- Insulates the rear end of a nine-tooth stator, shapes its coil ends and carries their terminals and a connection board.
- Datum: the stack's rear face; angles from the first tooth.
- Stack: bore 26 mm, teeth 4.6 mm wide, slot mouths 2.2 mm wide, slots out to about 22 mm radius, 1.6 mm holes at 22.4 mm radius, 120 and 240 degrees.
- Coils: nine, needle-wound in 0.425 mm wire between 14.7 and 21.1 mm radius, building up to 4.2 mm high over their support.
- Terminals: eighteen pins of 0.6 x 7.5 mm at 23 mm radius, 10 degrees each side of every tooth.
- Board: 48.4 mm across, 1.6 mm thick, with 1.6 mm holes in line with the stack's. Resin ends 11.6 mm from the datum and must cover it by 2 mm.
- Housing bore 49 mm, earthed. Aramid tape, 0.2 mm thick and 11 mm wide, goes round the former and the board from the datum rearward, between the terminals and the housing. Bus voltage 680 V, hot windings.
- One per motor, 10,000 motors a year.

The resin's end, less 2 mm of cover and a 1.6 mm board, puts the board 8 mm above the stack. That sets the former's height. The coils rest on a 2.5 mm base and reach about 6.7 mm, so they stay clear of the board.

I mould it in glass-filled, flame-retardant PBT, round its eighteen pins. They stand 3 mm deep in shelves outside the coils, 8 mm apart between centres, which is ample for 680 V between them. The earthed housing is nearer: a pin with its wire wrapped round it comes within 0.8 mm of the bore, too little in air, so there the tape and the resin must insulate it.

On each tooth a lip at the bore and a wall outside keep the turns from sliding off. A narrow pier on each wall carries the board. The slot mouths open to 3.6 mm at the base, so that the plastic never narrows the needle's way.

Two tapered pins locate the former in the stack. Two pegs in line with them pass through the board and are staked hot into 2.6 mm heads, which saves screws near live parts.

The part in CadQuery (millimetres):

```python
"""Rear coil former, drawn with its two pegs already staked over the connection board. They are moulded straight, 1.5 mm across and about 3.4 mm long."""

import math
import cadquery as cq

DRAFT = 1
SLOTS = 9
TOOTH_W, SHOE_AT, TIP_AT, SLOT_MOUTH, FORMER_MOUTH = 4.6, 14.2, 13.8, 2.2, 3.6
YOKE_AT, YOKE_FLAT, SLOT_R = 21.5, 5.6, 0.5
STACK_HOLE_R = 22.4
STACK_HOLE_TURNS = (120, 240)
PITCH = 360 / SLOTS
FORMER_D, FORMER_T, FORMER_H, FORMER_BORE = 48.4, 2.5, 8, 26.4
LIP_T, LIP_W, WALL_D, WALL_W, SHELF_H, PIER_T, PIER_W = 1.2, 4.4, 48.3, 10.4, 5.8, 1.9, 4.4
PIN_D, PIN_L, PEG_HEAD_D, PEG_HEAD_H = 1.5, 2.5, 2.6, 0.6
TERMINAL_R = 23
TERMINAL_TURN = 10
TERMINAL_D = 0.6
TERMINAL_IN = 3
BOARD_T = 1.6


def polar(radius, degrees):
    return radius * math.cos(math.radians(degrees)), radius * math.sin(math.radians(degrees))


TERMINALS = [PITCH * k + side * TERMINAL_TURN for k in range(SLOTS) for side in (-1, 1)]


def slot_corners():
    """A slot about +x, from one tooth's tip round to the next: shoe, flank, yoke."""
    half = [(TIP_AT, -SLOT_MOUTH / 2)]
    for u, v in ((SHOE_AT, TOOTH_W / 2), (YOKE_AT, TOOTH_W / 2), (YOKE_AT, YOKE_FLAT)):
        half.append(polar(math.hypot(u, v), math.degrees(math.atan2(v, u)) - PITCH / 2))
    return half + [(x, -y) for x, y in reversed(half)]


def slotted_ring(outside, bore, mouth, thickness):
    """The yoke with its nine teeth, the first on +x."""
    slot = (
        cq.Workplane("XY")
        .polyline(slot_corners())
        .close()
        .extrude(thickness)
        .edges("|Z")
        .filter(lambda e: e.Center().x > TIP_AT + 0.01)
        .fillet(SLOT_R)
        .union(cq.Workplane("XY").center(TIP_AT - 0.5, 0).rect(3, mouth).extrude(thickness))
        .val()
    )
    slots = (
        cq.Workplane("XY")
        .polarArray(0, PITCH / 2, 360, SLOTS)
        .eachpoint(lambda loc: slot.moved(loc), True)
    )
    return cq.Workplane("XY").circle(outside / 2).circle(bore / 2).extrude(thickness).cut(slots)


def stack_holes(z=0):
    return cq.Workplane("XY", origin=(0, 0, z)).pushPoints(
        [polar(STACK_HOLE_R, a) for a in STACK_HOLE_TURNS]
    )


def former_wall():
    """Outside the coil: two shelves, and between them a pier for the connection board."""
    r, y = WALL_D / 2, WALL_W / 2
    x = math.sqrt(r**2 - y**2)
    foot = (
        cq.Sketch()
        .segment((YOKE_AT, -y), (x, -y))
        .arc((x, -y), (r, 0), (x, y))
        .segment((x, y), (YOKE_AT, y))
        .close()
        .assemble()
        .vertices()
        .fillet(0.5)
    )
    pier = cq.Sketch().rect(PIER_T, PIER_W).vertices().fillet(0.5)
    return (
        cq.Workplane("XY", origin=(0, 0, FORMER_T))
        .placeSketch(foot)
        .extrude(SHELF_H - FORMER_T, taper=DRAFT)
        .union(
            cq.Workplane("XY", origin=(YOKE_AT + 0.1 + PIER_T / 2, 0, SHELF_H))
            .placeSketch(pier)
            .extrude(FORMER_H - SHELF_H, taper=DRAFT)
        )
    )


def make_front_former():
    """On each tooth a lip inside the coil and a wall outside it."""
    lips = (
        cq.Workplane("XY", origin=(0, 0, FORMER_T))
        .polarArray(FORMER_BORE / 2 + 0.1 + LIP_T / 2, 0, 360, SLOTS)
        .rect(LIP_T, LIP_W)
        .extrude(FORMER_H - FORMER_T, taper=DRAFT)
    )
    wall = former_wall().val()
    walls = (
        cq.Workplane("XY")
        .polarArray(0, 0, 360, SLOTS)
        .eachpoint(lambda loc: wall.moved(loc), True)
    )
    pin = cq.Solid.makeCone(PIN_D / 2 - 0.1, PIN_D / 2, PIN_L)
    pins = stack_holes(-PIN_L).eachpoint(lambda loc: pin.moved(loc), True)
    return (
        slotted_ring(FORMER_D, FORMER_BORE, FORMER_MOUTH, FORMER_T)
        .union(lips)
        .union(walls)
        .union(pins)
    )


def terminal_former():
    """The plain former above, moulded round a terminal pin in each shelf."""
    terminals = (
        cq.Workplane("XY", origin=(0, 0, SHELF_H))
        .pushPoints([polar(TERMINAL_R, a) for a in TERMINALS])
        .circle(TERMINAL_D / 2)
        .extrude(-TERMINAL_IN)
    )
    return make_front_former().cut(terminals)


result = (
    terminal_former()
    .union(stack_holes(FORMER_H).circle(PIN_D / 2).extrude(BOARD_T))
    .union(stack_holes(FORMER_H + BOARD_T).circle(PEG_HEAD_D / 2).extrude(PEG_HEAD_H))
)
```
